- Joins a stepper motor to a gearbox barrel and closes the barrel's rear end. Datum: the motor's face, z forward.
- Motor: pilot Ø38.1 h6 × 1.6 mm; four M4 screws on a 47.14 mm square reach 5.4 mm in. A Ø6.35 shaft passes, with a Ø11.5 gear from z = 10.
- Barrel: Ø57, with a Ø43 H6 bore 5.2 mm deep that ends at z = 10.7, where the planets start. A loose 0.5 mm washer lies in that bore and needs 0.2 mm of play. Four M3 threads, 7 mm deep, on a 50 mm circle, in line with the M4 screws.
- The motor's axis must meet the barrel's within a few hundredths of a millimetre.
- Reaction torque 2 N·m at worst. Grease on one side.
- 10,000 a year.

Centring is the whole task, so both fits are turned: a Ø38.1 recess, 2 mm deep, for the pilot, and a Ø42.99 spigot for the barrel. The load is light, and 6061-T6 square bar gives the outline by sawing; only its corners are turned off, to Ø77. It is anodised with the fits masked.

The plate is 5.5 mm thick. That puts the barrel's end where its bore needs it and just holds the M4 screws, which end 0.1 mm below the plate's front face. The spigot is 4.5 mm long, so the 0.5 mm washer keeps its 0.2 mm of play in the 5.2 mm bore.

The M3 cap screws go in from the motor side, with heads sunk 3.3 mm so that the motor sits flat. On the shared diagonal, 3.3 mm of metal is left between each sink and its M4 hole. The middle hole is Ø14, which lets the gear pass and leaves a broad face for the washer.

The model, in CadQuery:

```python
"""Adapter plate."""

from math import cos, radians, sin
import cadquery as cq

BOLT_SQUARE = 47.14
PLATE, CORNER_D = 57.15, 77
ADAPTER_H = 5.5
SCREW_CIRCLE = 50
REAR_SINK, REAR_CLEAR = (6, 3.3), 3.4
SPIGOT_D = 42.99
SPIGOT_H = 4.5
RECESS_D, RECESS_H, SUN_HOLE = 38.1, 2, 14  # NEMA 23 recess, H6
EDGE = 0.3


def polar(r, angle):
    return r * cos(radians(angle)), r * sin(radians(angle))


CORNERS = [(x * BOLT_SQUARE / 2, y * BOLT_SQUARE / 2) for x, y in ((1, 1), (-1, 1), (-1, -1), (1, -1))]
SCREWS = [polar(SCREW_CIRCLE / 2, 45 + 90 * i) for i in range(4)]


def plate_blank():
    """Square bar with its corners turned off."""
    bar = cq.Workplane("XY").rect(PLATE, PLATE).extrude(ADAPTER_H)
    return bar.intersect(cq.Workplane("XY").circle(CORNER_D / 2).extrude(ADAPTER_H))


spigot = (
    cq.Workplane("XY", origin=(0, 0, ADAPTER_H))
    .circle(SPIGOT_D / 2)
    .extrude(SPIGOT_H)
    .faces(">Z")
    .edges()
    .chamfer(EDGE)
)

plate = (
    plate_blank()
    .union(spigot)
    .faces("<Z")
    .workplane(origin=(0, 0, 0))
    .cboreHole(SUN_HOLE, RECESS_D, RECESS_H)  # takes the NEMA 23 pilot
    .faces("<Z")
    .edges(cq.selectors.RadiusNthSelector(0))
    .chamfer(EDGE)
    .faces("<Z")
    .workplane(origin=(0, 0, 0))
    .pushPoints(SCREWS)
    .cboreHole(REAR_CLEAR, REAR_SINK[0], REAR_SINK[1])
    .faces("<Z")
    .workplane(origin=(0, 0, 0))
    .pushPoints(CORNERS)
    .hole(4)  # M4 on the NEMA 23 square
)

result = plate
```
